This jaw carries the user's finger on an air gripper and moves 15 mm along x. Take z = 0 at its tip and x = 0 on the face toward the housing.

A 10 mm rod at z = 70 drives it. The rod's end stands at x = 5 and is tapped M6 for a 20 mm long cap screw, tightened to 5 N m. A second 10 mm rod at z = 46 moves the opposite way and must slide through the jaw in a 10 x 12 x 15 liner. The finger's shank is 12 wide and reaches from the tip to z = 32, with M5 screws at z = 7 and 27. It enters from the side away from the housing.

Grip is at most 82 N along x, either way, up to 60 mm beyond the tip. The housing comes within 2 mm of x = 0. Dry indoor use; 1,500 a year.

The jaw is a bending beam with two accurate holes, so I mill it from 7075-T6 flat bar, 80 x 20 x 16 mm, and anodise it black. The screw clamps the rod's end onto its seat: 5 N m gives about 4.2 kN on 35 mm², or 120 MPa, well inside the alloy's strength.

The weakest section is at the liner hole, which leaves 2 mm of metal on each side. There, 82 N x 106 mm = 8.7 N m on 267 mm³ gives 33 MPa.

The finger pocket is 12 mm deep and leaves an 8 mm floor for the M5 threads. Its end is a full 6 mm radius beyond z = 32, so a square shank seats fully and one cutter makes the pocket. The rod sits 5 mm deep in a reamed seat, and the screw head is sunk 7 mm, below the outer face. Seat and liner hole are reamed in one set-up to hold their 24 mm spacing. The outer tip corner has an 8 mm chamfer.

CAD program (CadQuery, mm):

```python
"""Right jaw."""

import cadquery as cq

EDGE = 0.3
ROD_Z = 12
MOUNT = 5
MOUNT_SINK = 5.6
JAW_L, JAW_W, JAW_H, JAW_CHAMFER = 20, 16, 80, 8
UPPER_Z = 70
POCKET_W, POCKET_L, POCKET_FLOOR = 12, 32, 8  # seat of the user's finger
FINGER_HOLES = (7, 27)  # M5
HEAD_BORE = 11
HEAD_DEPTH = 7
BOLT_HOLE = 6.6
SEAT = 5  # depth of the rod in its jaw
LINER_OD = 12
ROD = 10
LOWER_Z = UPPER_Z - 2 * ROD_Z
seat_z = UPPER_Z
guide_z = LOWER_Z

outer = cq.Workplane("YZ", origin=(JAW_L, 0, 0))
inner = cq.Workplane(cq.Plane(origin=(0, 0, 0), xDir=(0, -1, 0), normal=(-1, 0, 0)))

part = (
    cq.Workplane("XY")
    .box(JAW_L, JAW_W, JAW_H, centered=(False, True, False))
    .edges("|X")
    .chamfer(EDGE)
    .faces("|X")
    .edges()
    .chamfer(EDGE)
)
corner = (
    cq.Workplane("XZ")
    .polyline([(JAW_L - JAW_CHAMFER, 0), (JAW_L, 0), (JAW_L, JAW_CHAMFER)])
    .close()
    .extrude(JAW_W, both=True)
)
part = part.cut(corner)

part = (
    part.copyWorkplane(outer)
    .slot2D(2 * POCKET_L + POCKET_W, POCKET_W, 90)
    .cutBlind(POCKET_FLOOR - JAW_L)
)
part = (
    part.copyWorkplane(outer)
    .pushPoints([(0, seat_z)])
    .cskHole(HEAD_BORE, HEAD_BORE + 2 * EDGE, 90, depth=HEAD_DEPTH)
    .pushPoints([(0, seat_z)])
    .hole(BOLT_HOLE)
    .pushPoints([(0, guide_z)])
    .cskHole(LINER_OD, LINER_OD + 2 * EDGE, 90, depth=JAW_L)
)
part = (
    part.copyWorkplane(inner)
    .pushPoints([(0, seat_z)])
    .cskHole(ROD, ROD + 2 * EDGE, 90, depth=SEAT)
    .pushPoints([(0, guide_z)])
    .cskHole(LINER_OD, LINER_OD + 2 * EDGE, 90, depth=JAW_L)
    .pushPoints([(0, z) for z in FINGER_HOLES])
    .cskHole(MOUNT, MOUNT_SINK, 90, depth=JAW_L)
)

result = part
```
